Behind the console of a driverless truck there is a gap on each side of the gantry, where a mechanic should find a service socket. Please close it; 400 pieces a year.

Datum: truck's centre line x = 0, fork heels y = 0, front toward -y. The gap is bounded by a steel post socket at x = 150.5, a bulkhead at y = -100, and a side plate whose inner face runs from x = 371.7 at y = -139 to 373.6 at y = -65. The bulkhead is flat only as far as x = 320; there it bends back, with an outer radius of 13 mm, to a flank at x = 333. Beside that flank the gap runs on to the front of a steel side post at y = -65. The plastic cover ends at y = -142 and must not be touched. The side plate's top is at z = 1,340, and nothing of the deck may stand above it.

The socket needs a 22.3 mm hole. Its cap is 34 mm across and its nut below 26 mm across flats. Indoors, hand loads only.

Only a plug being pushed in loads this piece, and steel surrounds it on three sides. A flat plate of 3 mm S235, cut by laser and welded to the bulkhead and the side plate, is enough; it needs no flange.

The outline fills the gap, with its outer edge slanted to follow the side plate. The front edge stops at y = -141, 1 mm short of the cover, so the plastic can be taken off without rubbing on it. The top lies flush with the side plate at z = 1,340.

A plate that ends at y = -100 over its whole width does not close the whole gap: behind its outer end a hole of about 40 x 35 mm stays open between the bulkhead's flank, the side post and the side plate, and a dropped screw can fall through it. So the plate has a tongue there, from x = 334 out to the side plate and back to y = -66, with an inside corner of radius 13 mm for the bulkhead's bend. It keeps 1 mm to the flank and to the side post, which lets it slide in from the front and is too little for a screw.

I put the hole at x = 182, y = -121, near the middle of the plate's depth, which is 41 mm there. The 34 mm cap then keeps 3 to 4 mm to the long edges, and the nut below stands 16 mm or more from the post socket. Turned over, the same plate fits the other side.

The model, in build123d:

```python
"""Top deck, in the truck's x and y; z = 0 is the middle of its thickness, which lies at z = 1,338.5 in the truck."""

import math
from build123d import *

COVER_Y = -382
COVER_T = 3
COVER_TOP_Y = -142
CROWN_R, CORNER_R, CORNER_X, DRAFT = 1500, 70, 306, 1.5
CORNER_Y = COVER_Y + CROWN_R - math.sqrt((CROWN_R - CORNER_R) ** 2 - CORNER_X**2)
BUTTON_HOLE = 22.3
WALL_X, WALL_Y, WALL_T, WALL_R = 333, -100, 5, 8
REAR_Y = -15
SIDE_POST_D = 50
TONGUE_GAP = 1  # to the bulkhead's flank and the side post
SIDE_T = 5
TOP_DECK_T = 3
SERVICE_AT = (182, -121)
POST_X = 131
SOCKET_W = 40


def tan(angle):
    return math.tan(math.radians(angle))


def outline(*corners, mode=Mode.ADD):
    """A polygon in the open sketch; a corner's third number is its radius."""
    area = sum(a[0] * b[1] - b[0] * a[1] for a, b in zip(corners, corners[1:] + corners[:1]))
    with BuildSketch() as flat:
        Polygon(*[c[:2] for c in corners[:: 1 if area > 0 else -1]], align=None)
        for c in corners:
            if len(c) > 2 and c[2]:
                fillet(flat.vertices().sort_by_distance((*c[:2], 0))[0], c[2])
    add(flat.sketch, mode=mode)


def holes(d, *spots):
    with Locations(*spots):
        Circle(d / 2, mode=Mode.SUBTRACT)


def side_x(y, inset):
    """Where the cover's drafted side lies at y, inset from its outside."""
    return CORNER_X + (CORNER_R - inset) / math.cos(math.radians(DRAFT)) + (y - CORNER_Y) * tan(DRAFT)


inset, front = COVER_T + SIDE_T, COVER_TOP_Y + 1
flank, rear = WALL_X + TONGUE_GAP, REAR_Y - SIDE_POST_D - TONGUE_GAP  # the tongue's inner and rear edges
with BuildPart() as deck:
    with BuildSketch():
        outline((POST_X + SOCKET_W / 2 - 0.5, front), (side_x(front, inset), front), (side_x(rear, inset), rear),
                (flank, rear), (flank, WALL_Y, WALL_T + WALL_R), (POST_X + SOCKET_W / 2 - 0.5, WALL_Y))
        holes(BUTTON_HOLE, SERVICE_AT)
    extrude(amount=TOP_DECK_T / 2, both=True)

result = deck.part
```
